Dirty water in a floor scrubber is drawn into a tank by a fan. The tank's cover closes its mouth, houses the fan and carries the machine's rear controls. Distances are from the tank's front face, its rim and the centre line.

- The cover rests on a seal 4 mm above the rim; the mouth runs from 75 to 295 mm back and is 340 mm wide.
- Two hinges on the front face, 143 mm to each side, let it open 80°.
- The fan motor, 110 mm thick, stands 185 mm back and rises 166 mm above the cover's underside. It hangs on a 200 mm disc with four screws on a 178 mm circle.
- On top and behind go a 105 mm beacon, a stop and a start button on plates of 112 × 114 mm, and two 19 mm lamps.
- Two reels of barrier strap go on the front corners, 238 mm to each side, on seats 12 mm behind the tank's front face. Each has a foot of 68 × 120 mm with two screws, 42 and 144 mm above the rim.
- Leads enter and air leaves at the front.
- It is wet inside and gets knocked outside.
- 300 a year.

This is a large, rounded shell that has to enclose a motor, at 300 a year. Rotomoulding makes it as one closed hollow body in HDPE, with a 5 mm wall and no seam. Its floor and crown are joined all round, so the floor is held stiff where the fan hangs.

The motor stands inside the hollow. A 114 mm opening in the floor lets it in with 2 mm to spare all round, and four inserts about it take the screws of the disc.

The crown is curved, so each fitting gets a flat recess: 112 mm across for the beacon and about 124 mm square for each button plate.

The front wall has two rows of seven 20 mm holes. The lower row takes the leads in. The upper one lets the fan's air out through 7 × 314 = 2,200 mm².

Outer edges are rounded by 5 mm so that the powder can build an even wall. The rims of the recesses are rounded by 3 mm: at a sharp rim powder can bridge and leave pits. All holes are drilled in a jig after moulding.

CAD program (CadQuery, mm):

```python
"""Tank cover, drawn where it stands in the machine: x runs rearward, y to the driver's right, z up from the ground.
The tank's front face is at x = 1160, its rim at z = 1042 and the centre line at y = 0."""

import math
import cadquery as cq

Z = cq.Vector(0, 0, 1)
SIDES = (-1, 1)  # the driver's left and right


def sin(angle):
    return math.sin(math.radians(angle))


def cos(angle):
    return math.cos(math.radians(angle))


def oblong(u0, u1, v0, v1, r=0):
    return [(u0, v0, r), (u1, v0, r), (u1, v1, r), (u0, v1, r)]


def centred(w, h, r=0):
    return oblong(-w / 2, w / 2, -h / 2, h / 2, r)


def mirrored(half):
    """A whole outline from its half, mirrored in y."""
    return list(half) + [(x, -y) for x, y in reversed(half) if y]


def grid(us, vs):
    return [(u, v) for u in us for v in vs]


def circle(r, count, start=0):
    return [(r * cos(start + k * 360 / count), r * sin(start + k * 360 / count)) for k in range(count)]


SHELL_WALL = 5
BRIM = 1042
FLANK = [(560, 347), (800, 359), (1000, 364), (1160, 364), (1300, 361), (1440, 346), (1530, 334)]
TAIL = [(1568, 318), (1580, 250), (1583, 130), (1583, 0)]
NOSE = [(132, 0), (132, 100), (134, 160), (150, 240), (160, 290), (176, 314), (240, 321), (400, 335)]
HULL = {400: (0, 0, 0), 460: (0, 0, 0), 600: (3, 4, 0), 750: (13, 16, 0), 900: (30, 30, 0), 1045: (51, 48, 0), 1170: (74, 70, 0), 1300: (102, 98, 0)}
COVER_FRONT = 1160
GASKET_T = 4
COVER_SIDE = [(COVER_FRONT, BRIM + GASKET_T, 10), (COVER_FRONT, 1205, 60), (1192, 1268, 30), (1350, 1262, 500), (1600, 1205, 0), (1600, BRIM + GASKET_T, 0)]
SHOULDER = [(0, 1290, 20), (85, 1204, 30), (260, 1186, 20), (260, 1400, 20), (0, 1400, 20)]  # section of the cover's shoulder, outward from the crown's edge
SHOULDER_AT, SHOULDER_TOE, SHOULDER_DIP = (1160, 150), 9, 5
BEACON_AT, BEACON_SEAT, REAR_STOP_AT, REAR_STOP_SEAT, START_AT = (1240, 0), 1258, (1424, 0), 1232, (1510, 1128)
REAR_SIGNAL, REEL_Y, REEL_X = (1451, 217, 1164), 238, 1172
RECESS_RIM = 3  # radius of the recesses' rims, so that powder doesn't bridge there
HINGE_HOLES = (20, 11)
COVER_HINGE_Y = 143
FAN_AT = (1345, 0)
FAN_SCREWS = circle(89, 4, 45)
REAR_PLATE_SCREWS, BEACON_SCREWS, REEL_SCREWS = grid((-48, 48), (-48, 48)), circle(48, 3), (1084, 1186)
BLIND_INSERT_D, PANEL_INSERT_D = 9, 5
HOLE_DEPTH = 7

# Seats and faces, each with its z outward
BEACON = cq.Plane.named("XY", (*BEACON_AT, BEACON_SEAT))
REAR_STOP = cq.Plane(cq.Location((*REAR_STOP_AT, REAR_STOP_SEAT), (0, 1, 0), 12))
START = cq.Plane(cq.Location((START_AT[0], 0, START_AT[1]), (0, 1, 0), 80))
REAR_SIGNALS = [cq.Plane(cq.Location((REAR_SIGNAL[0], s * REAR_SIGNAL[1], REAR_SIGNAL[2]), (0, 1, 0), SHOULDER_DIP)) for s in SIDES]
FAN = cq.Plane.named("YX", (*FAN_AT, BRIM + GASKET_T))
FRONT = cq.Plane.named("ZY", (COVER_FRONT, 0, 0))  # points are (z, y)
REEL = cq.Plane.named("ZY", (REEL_X, 0, 0))


def outline(base, corners, grow=0):
    """A closed wire round convex corners (u, v, radius), offset all round by grow."""
    points = [cq.Vector(u, v, 0) for u, v, _ in corners]
    bends = []
    for k, p in enumerate(points):
        a, b = (p - points[k - 1]).normalized(), (points[(k + 1) % len(points)] - p).normalized()
        turn = math.atan2(a.cross(b).z, a.dot(b))
        p = p + (a + b).cross(Z) * (math.copysign(1, turn) * grow / (1 + a.dot(b)))
        r = max(corners[k][2] + grow, 0)
        run = r * math.tan(abs(turn) / 2)
        bends.append((r, p - a * run, p + (b - a).normalized() * (r / math.cos(turn / 2) - r), p + b * run))
    last = bends[-1][3]
    wire = base.moveTo(last.x, last.y)
    for r, start, middle, end in bends:
        wire = wire.lineTo(start.x, start.y)
        if r:
            wire = wire.threePointArc((middle.x, middle.y), (end.x, end.y))
    return wire.close()


def block(base, corners, length, edge=0, grow=0):
    """An extruded outline with rounded end faces, offset all round by grow."""
    solid = outline(base.workplane(offset=-grow), corners, grow).extrude(length + 2 * grow)
    if not edge:
        return solid
    return solid.faces(cq.selectors.ParallelDirSelector(base.plane.zDir)).edges().fillet(edge + grow)


def dimple(plane, d, edge, grow=0):
    """A round recess with its floor on a plane."""
    profile = [(0, -grow, 0), (d / 2 + grow, -grow, edge + grow), (d / 2 + grow, 60, 0), (0, 60, 0)]
    return outline(cq.Workplane("XZ"), profile).revolve(360, (0, 0), (0, 1)).val().moved(cq.Location(plane))


def creases(body):
    """The edges at which two faces meet at more than 20 degrees."""
    solid = body.val()

    def sharp(edge):
        middle = edge.positionAt(0.5)
        normals = [face.normalAt(middle) for face in edge.ancestors(solid, "Face").Faces()]
        return len(normals) == 2 and normals[0].getAngle(normals[1]) > math.radians(20)

    return body.edges().filter(sharp)


def between(table, z):
    """The row of a table {z: sizes} at any z, on curves that never overshoot."""
    zs = sorted(table)
    k = min(max(sum(level <= z for level in zs) - 1, 0), len(zs) - 2)
    rate = lambda i, j: (table[zs[i + 1]][j] - table[zs[i]][j]) / (zs[i + 1] - zs[i])
    blend = lambda p, q: 2 * p * q / (p + q) if p * q > 0 else 0
    slope = lambda i, j: blend(rate(max(i - 1, 0), j), rate(min(i, len(zs) - 2), j))
    h = zs[k + 1] - zs[k]
    t = (z - zs[k]) / h
    return [(1 + 2 * t) * (1 - t) ** 2 * a + t * (1 - t) ** 2 * h * slope(k, j) + t * t * (3 - 2 * t) * b + t * t * (t - 1) * h * slope(k + 1, j)
            for j, (a, b) in enumerate(zip(table[zs[k]], table[zs[k + 1]]))]


def hull_ring(flank, tail, nose):
    """Half of a level section's control polygon."""
    return [(x + nose, y - flank * y / 330) for x, y in NOSE] + [(x - tail * max(x - 1160, 0) / 400, y - flank) for x, y in FLANK] + [(x - tail, y - flank * y / 330) for x, y in TAIL]


def hull(inset=0, step=50):
    """Lofts level sections through the rows of HULL. inset offsets the surface inward."""
    def point(z, u):
        net = mirrored(hull_ring(*between(HULL, z)))
        k, t = divmod(u, 1)
        weights = ((1 - t) ** 3, 3 * t ** 3 - 6 * t * t + 4, -3 * t ** 3 + 3 * t * t + 3 * t + 1, t ** 3)
        x, y = (sum(w * net[(int(k) + i - 1) % len(net)][j] for i, w in enumerate(weights)) / 6 for j in (0, 1))
        return cq.Vector(x, y, z)

    low, high = min(HULL), max(HULL)
    count, spans = round((high - low) / step), 2 * len(hull_ring(*HULL[low])) - 2
    sections = []
    for level in range(count + 1):
        z, points = low + (high - low) * level / count, []
        for u in (k / 2 for k in range(2 * spans)):
            inward = (point(z, u + 0.01) - point(z, u - 0.01)).cross(point(z + step / 3, u) - point(z - step / 3, u)).normalized()
            points.append(point(z, u) + (inward if 0 < level < count else cq.Vector(inward.x, inward.y, 0)) * inset)
        spline = cq.Edge.makeSpline(points, periodic=True, parameters=[float(k) for k in range(len(points) + 1)])
        sections.append(cq.Wire.assembleEdges([spline]))
    return cq.Solid.makeLoft(sections)


def shoulder_place(s):
    return (cq.Location((SHOULDER_AT[0], s * SHOULDER_AT[1], 1200)) * cq.Location((0, 0, 0), (0, 0, 1), -s * SHOULDER_TOE)
            * cq.Location((0, 0, 0), (0, 1, 0), SHOULDER_DIP) * cq.Location((0, 0, -1200)))


def cover_form(inset):
    form = cq.Workplane(obj=hull(inset)).intersect(block(cq.Workplane("XZ", origin=(0, 400, 0)), COVER_SIDE, 800, grow=-inset))
    for s in SIDES:
        shoulder = block(cq.Workplane("YZ", origin=(-100, 0, 0)), [(s * y, z, r) for y, z, r in SHOULDER], 700, grow=inset)
        form = form.cut(shoulder.val().moved(shoulder_place(s)))
    if not inset:
        form = creases(form).fillet(SHELL_WALL)
    for s in SIDES:
        form = form.cut(block(cq.Workplane("YZ", origin=(1100, 0, 0)), oblong(s * (REEL_Y - 44), s * 400, 1070, 1300, 14), REEL_X - 1100, 5, inset))
    form = (
        form.cut(dimple(BEACON, 112, 4, inset))
        .cut(block(cq.Workplane(REAR_STOP), centred(124, 128, 12), 60, 4, inset))
        .cut(block(cq.Workplane(START), centred(122, 124, 12), 60, 4, inset))
    )
    for signal in REAR_SIGNALS:
        form = form.cut(dimple(signal, 40, 4, inset))
    if not inset:
        form = creases(form).fillet(RECESS_RIM)
    return form


# Behind the seat, the lower row of holes takes the leads in, and the upper lets the fan's air out.
HINGE_SPOTS = grid([BRIM + GASKET_T / 2 + HINGE_HOLES[0]], [s * COVER_HINGE_Y + t * HINGE_HOLES[1] for s in SIDES for t in SIDES])
CENTRE = [(0, 0)]
HOLES = [
    (FRONT, HINGE_SPOTS, BLIND_INSERT_D),
    (FAN, FAN_SCREWS, BLIND_INSERT_D),
    (REEL, grid(REEL_SCREWS, (-REEL_Y, REEL_Y)), BLIND_INSERT_D),
    (BEACON, BEACON_SCREWS, PANEL_INSERT_D),
    (REAR_STOP, REAR_PLATE_SCREWS, PANEL_INSERT_D),
    (START, REAR_PLATE_SCREWS, PANEL_INSERT_D),
    (REAR_STOP, CENTRE, 50),
    (START, CENTRE, 50),
    (REAR_SIGNALS[0], CENTRE, 19),
    (REAR_SIGNALS[1], CENTRE, 19),
    (FRONT, grid((1100, 1135), range(-90, 91, 30)), 20),
    (FAN, CENTRE, 114),
    (BEACON, CENTRE, 16),
]

cover = cover_form(0).cut(cover_form(SHELL_WALL))

# Each hole goes down from its place, and starts 2 above it.
for plane, spots, d in HOLES:
    cover = cover.cut(cq.Workplane(plane).workplane(offset=2).pushPoints(spots).circle(d / 2).extrude(-(HOLE_DEPTH + 2)))

result = cover
```
